This is the top of a sack gripper's housing, and 1.8 kN hangs from it through two side plates 292 mm apart inside. With X along the housing, Y across it and the origin under the middle of the flat top: a carrier bears up from below over Y 56 to 129 mm on both sides, 110 mm wide, with M6 screws at X ±20, Y ±118; a 75 mm square hoist rises through the middle, with a 21 mm air elbow at X -52.5; two air blocks hang below at X 72, Y 7 and 30, each with a 13.6 mm socket and M4 screws 12.5 mm either side in X; and levers 91 mm long, with 28 mm wide forks, swing 27.5° either side of upright about axes at X ±125, 129 mm down, at Y -90 on the +X side and +90 on the other. Tabs at X ±157, Y ±136 take four M6 screws; 300 a year, in dust.

The load enters from the carrier and leaves through the side plates. If the carrier were rigid, it would press at its outer edges, and the roof would only bridge 17 mm: half the load, 0.89 kN × 17 mm over 110 × 4² / 6 mm³, gives 52 MPa. But the carrier's ends give under load, and the pressure moves inward. At worst it all acts at Y 56, 90 mm from the plates, and a strip as wide as the carrier then sees 273 MPa, against a yield of 355; the folded slopes, left out of this sum, stiffen the roof further. The window cuts most of that strip away, and beside it the two slopes can carry the same moment alone: 0.89 kN × 90 mm over 2 × 4 × 103² × sin 55° / 6 mm³ gives 7 MPa. A 4 mm S355 sheet is therefore enough, and it welds well along both sides.

It is laser-cut flat with its openings and folded twice, by 55°, into a flat 220 mm long with a 103 mm slope at each end. At full swing the lever tips come out through the slopes. Each slope therefore has a 46 mm slot, open at the lower edge, which leaves about 8 mm beside the fork.

The hoist passes a 78 mm square window with rounded corners, and a 28 mm notch beside it clears the air elbow. The holes are 14.5 mm for the sockets, 4.5 for the M4 screws and 6.6 for the carrier's screws and the four in the slopes.

The model, in build123d:

```python
"""Hood roof. The underside of its flat is z = 0."""

from collections import namedtuple
from math import cos, radians
from build123d import *

Thread = namedtuple("Thread", "d pitch")
G38 = Thread(16.66, 1.337)
M8 = Thread(8, 1.25)
M16F = Thread(16, 1.5)
CLEAR = {4: 4.5, 5: 5.5, 6: 6.6, 8: 9, 12: 13.5, 16: 18, 20: 22}
TUBE = 8
Ram = namedtuple("Ram", "bore cap cap_l pitch tie rod thread body stroke port boss boss_l seals")
HOIST_RAM = Ram(63, 75, 30, 56, M8, 20, M16F, 696, 600, G38, 40, 12, (3, 20))
HOOD_W = 300
HOOD_T = 4
HOOD_R = 4
ROOF_FLAT, ROOF_SLOPE, ROOF_L = 110, 55, 103
SLOT_W, SLOT_START = 46, 22
WINDOW, WINDOW_R = HOIST_RAM.cap + 3, 8
VENT_OUT = 15
VENT_NOTCH = 28
ROOF_TAB = 20
ROOF_TAB_AT = 76
ROOF_TAB_Y = HOOD_W / 2 - HOOD_T - ROOF_TAB / 2
MANIFOLD_PITCH = 25
OPEN_FEED, GRIP_FEED = (72, 7), (72, 30)
MANIFOLD_SCREWS = [(x + s * MANIFOLD_PITCH / 2, y) for x, y in (OPEN_FEED, GRIP_FEED) for s in (-1, 1)]
SADDLE_BOLTS = [(x, y) for y in (-118, 118) for x in (-20, 20)]  # the roof rests on the carrier (the saddle); these screws only keep it there
ROOF_HOLES = {CLEAR[6]: SADDLE_BOLTS, CLEAR[4]: MANIFOLD_SCREWS, TUBE + 6.5: [OPEN_FEED, GRIP_FEED]}
LEVER_Y = -90
FROM_X = (Align.MIN, Align.CENTER, Align.CENTER)


def fold_planes(t, r, legs, bends):
    """The underside of each straight leg of a folded strip, at its start; the first lies on XY."""
    planes, here = [Plane.XY], Location()
    for leg, bend in zip(legs, bends):
        centre = r + t if bend > 0 else -r
        here = here * Pos(leg, 0, centre) * Rot(0, -bend, 0) * Pos(0, 0, -centre)
        planes.append(Plane(here))
    return planes


def fold_section(t, r, legs, bends):
    planes = fold_planes(t, r, legs, bends)
    spot = lambda k, x, z: (lambda p: (p.X, p.Z))(planes[k].from_local_coords((x, 0, z)))
    with BuildSketch(Plane.XZ) as sketch:
        with BuildLine():
            for z in (0, t):
                for k, leg in enumerate(legs):
                    straight = Line(spot(k, 0, z), spot(k, leg, z))
                    if k < len(bends):
                        TangentArc(straight @ 1, spot(k + 1, 0, z), tangent=straight % 1)
            Line(spot(0, 0, 0), spot(0, 0, t))
            Line(spot(-1, legs[-1], 0), spot(-1, legs[-1], t))
        make_face()
    return sketch.sketch


def roof_openings():
    """In the roof's flat: the hoist's window with the notch for its air elbow, and the round holes."""
    with BuildSketch() as sketch:
        RectangleRounded(WINDOW, WINDOW, WINDOW_R)
        SlotCenterPoint((-HOIST_RAM.cap / 2, 0), (-HOIST_RAM.cap / 2 - VENT_OUT, 0), VENT_NOTCH)
        for d, spots in ROOF_HOLES.items():
            with Locations(*spots):
                Circle(d / 2)
    return sketch.sketch


def roof_tab_spots():
    """On the underside of the roof's slopes."""
    slope = fold_planes(HOOD_T, HOOD_R, (ROOF_FLAT, ROOF_L), (-ROOF_SLOPE,))[1].location
    return [Rot(0, 0, turn) * slope * Pos(ROOF_TAB_AT, s * cos(radians(turn)) * ROOF_TAB_Y) for s in (-1, 1) for turn in (0, 180)]


shape = (HOOD_T, HOOD_R, (ROOF_FLAT, ROOF_L), (-ROOF_SLOPE,))
with BuildPart() as piece:
    extrude(fold_section(*shape), HOOD_W / 2 - HOOD_T, both=True)
    mirror(about=Plane.YZ)
    with Locations(*[Rot(0, 0, turn) * fold_planes(*shape)[1].location * Pos(SLOT_START, LEVER_Y) for turn in (0, 180)]):
        Box(ROOF_L, SLOT_W, 3 * HOOD_T, align=FROM_X, mode=Mode.SUBTRACT)  # the levers swing in these slots
    with Locations(*roof_tab_spots()):
        Hole(CLEAR[6] / 2, 2 * HOOD_T)
    extrude(roof_openings(), HOOD_T, mode=Mode.SUBTRACT)

result = piece.part
```
